- Soft tip for a hand-tightened clamp screw. It presses on the rim of a steel index plate to stop the plate turning, and must not mark it.
- Screw: M12 steel, with a 5 mm reamed hole, 7 mm deep, in its end. The end face is 9.6 mm across after its chamfer.
- The shoe stays in the screw when this is backed off or taken out, and turns with it.
- It passes through the M12 tapped hole, 10.2 mm in the core, together with the screw.
- Plate rim: 92 mm radius, 12 mm wide with 0.5 mm chamfers. The screw's end stops 4 mm short of it. The screw's axis lies 2 mm in from the plate's back face.
- Clamping force: 350 N.
- Coolant and chips.
- Yearly need: 400.

The tip turns against the rim each time the screw is tightened, so it has to be the softer metal. Brass C360 gives way before the steel plate, and it turns quickly from bar.

The head is 8 mm in diameter. It passes the 10.2 mm core of the tapped hole with 1.1 mm all round, so screw and shoe go in as one. Its 4 mm thickness fills the space between screw and rim. The face is flat. Across 8 mm the 92 mm rim falls away by only 4² / (2 x 92) = 0.09 mm. The brass does not bed in to that curve, because the tip turns with the screw and wears flat. The head overhangs the plate's back by 2 mm, so it touches the rim along a line 1.5 + 3.7 = 5.2 mm long. There 350 N flattens the contact to a strip about 0.65 mm wide, with a peak of about 130 MPa. Half-hard C360 yields at some 300 MPa, so a flat face will do.

A 5.03 mm stem is pressed into the 5 mm hole, and 0.03 mm of interference keeps the shoe in place. The stem is 6 mm long in a hole of 7 mm, so the shoulder seats first. The 350 N passes through that shoulder, 350 / 23 mm² = 15 MPa on average, and not through the stem. The rim bears about 1.1 mm off centre, which raises this to some 28 MPa at the shoulder's edge, still little for brass.

The model, in CadQuery:

```python
"""Shoe."""

import cadquery as cq

SHOE_H = 4

# soft tip of the plate lock
result = (
    cq.Workplane("XY")
    .circle(8 / 2)
    .extrude(SHOE_H)
    .edges("%CIRCLE")
    .chamfer(0.3)
    .faces(">Z")
    .workplane(origin=(0, 0, SHOE_H))
    .circle(5.03 / 2)
    .extrude(10 - SHOE_H)
    .faces(">Z")
    .edges()
    .chamfer(0.3)
)
```
